When a robotic mower's nose is lifted, its casters must drop 10 mm and so tell a sensor to stop the blades. This part is the caster's swivel post. From the holder's lower face, the holder's 10.2 mm bore runs up to 28 mm, in a closed socket 19 mm across whose roof is at 44.5 mm. The fork hangs below, with a 9.82 mm bore from -13 to -5 mm, and must be carried firmly. A 6 x 3 mm magnet has to sit within 2 mm of the roof while the mower stands on the ground. The post turns and falls freely, and after 10 mm it must be held by the holder's upper face. Worst bending is 2.0 N m. Water and grit get in. 40,000 a year.

A plain pin does the whole job here. It is turned from 304 stainless bar, which resists rust and, being only weakly magnetic, leaves most of the magnet's field to the sensor.

The stem is 9.9 mm across and 56 mm long. That is 0.08 mm over the fork's bore, for a press fit, and 0.3 mm under the holder's, so dirt does not stop it from falling. The 2.0 N m of bending gives 21 MPa, far below the steel's strength.

A groove 8 mm across and 1.05 mm wide takes a retaining clip. It lies 10 mm above the holder's top, which sets the drop. The upper end has a pocket 6.1 mm wide and 3 mm deep, so the magnet sits flush, 1.5 mm under the roof. Both ends are chamfered for assembly.

The part in build123d (millimetres):

```python
"""Caster stem. z runs up from the ground; the holder's lower face is at z = 84."""

from build123d import *

MAGNET_D, MAGNET_H = 6, 3
CASTER_DROP = 10
STEM_Z = (71, 127)
CASTER_STEM_D = 10
HOLDER_TOP = 112
STEM_PLAY = 0.1


def spun(profile):
    """A section (radius, z), turned about Z."""
    return Solid.revolve(Face(Wire.make_polygon([(r, 0, z) for r, z in profile])), 360, Axis.Z)


def caster_clip_z():
    return HOLDER_TOP + CASTER_DROP


(low, high), r, groove = STEM_Z, (CASTER_STEM_D - STEM_PLAY) / 2, caster_clip_z()
with BuildPart() as stem:
    add(spun([(0, low), (r - 0.5, low), (r, low + 0.5), (r, groove), (4, groove), (4, groove + 1.05), (r, groove + 1.05), (r, high - 0.5), (r - 0.5, high),
              (MAGNET_D / 2 + 0.05, high), (MAGNET_D / 2 + 0.05, high - MAGNET_H), (0, high - MAGNET_H)]))

result = stem.part
```
